The fixed end of a drag chain, 38 mm wide, needs a footing beside the motor plate of a linear stage. The motor plate has a toe 10 mm high and 6 mm thick that stands on the table, with two holes for M3 × 12 screws, 31 mm apart and 5 mm above the table. The chain's end bracket lies level across the toe's top and is held by two M4 screws, 20 mm apart, 4 mm in front of the toe; they reach 5.5 mm below the bracket's floor. The chain weighs about 0.3 kg and is pulled gently to and fro. The need is 200 a year.

The bracket must lie level across the toe, so the support has to be 10 mm high. Flat aluminium bar of 40 × 10 mm has that height already and is just wider than the chain. A 20 mm length is sawn off, and only the holes are left to make, in a jig. It stands on the table, which carries the chain's weight; the screws only keep it in place.

The M4 threads go right through the 10 mm, more than the 5.5 mm that the screws use. The M3 threads enter from the sawn face that meets the toe, 8 mm deep for the 6 mm that the screws reach in.

The two pairs cross at right angles. With 20 mm between one pair and 31 mm between the other, 2 mm of metal stays between neighbouring threads.

The part in CadQuery (millimetres):

```python
"""Chain support.

The origin lies on the table, outside the part: the face that meets the toe is at X = 284, and the middle of the 40 mm width is at Y = 91.
"""

import cadquery as cq

PITCH = {3: 0.5, 4: 0.7, 5: 0.8, 6: 1, 16: 1.5}  # M16 is a fine thread
TAP_RUN_OUT = 2  # pitches of drilled hole under a blind thread


def both(v):
    return (-v, v)


SPAN = 440
DRIVEN_Y = SPAN / 2
BASE_L = 520
DRIVEN_X0 = -236
DRIVEN_X1 = DRIVEN_X0 + BASE_L
LOWER_CHAIN_REACH = 25  # from a bracket's pivot to its screws
LOWER_CHAIN_SCREW = 4
LOWER_CHAIN_SCREW_PITCH = 20
LOWER_CHAIN_X = 255
LOWER_CHAIN_Y = 311
SHELF_L, SHELF_W, SHELF_Z, SHELF_Y = 20, 40, 10, LOWER_CHAIN_Y - DRIVEN_Y
SHELF_SCREW = 3
SHELF_THREAD = 8
SHELF_SCREWS = [(SHELF_Y + y, SHELF_Z / 2) for y in both(15.5)]
CHAIN_SCREWS = [(LOWER_CHAIN_X + LOWER_CHAIN_REACH, SHELF_Y + y) for y in both(LOWER_CHAIN_SCREW_PITCH / 2)]

result = (
    cq.Workplane("XY", origin=(DRIVEN_X1 - SHELF_L, SHELF_Y, 0))
    .box(SHELF_L, SHELF_W, SHELF_Z, centered=(False, True, False))
    # tapped through, for the chain's bracket
    .copyWorkplane(cq.Workplane("XY", origin=(0, 0, SHELF_Z)))
    .pushPoints(CHAIN_SCREWS)
    .hole(LOWER_CHAIN_SCREW)
    # blind threads in the face that meets the toe
    .copyWorkplane(cq.Workplane("YZ", origin=(DRIVEN_X1, 0, 0)))
    .pushPoints(SHELF_SCREWS)
    .hole(SHELF_SCREW - PITCH[SHELF_SCREW], SHELF_THREAD + TAP_RUN_OUT * PITCH[SHELF_SCREW])
    .pushPoints(SHELF_SCREWS)
    .hole(SHELF_SCREW, SHELF_THREAD)
)
```
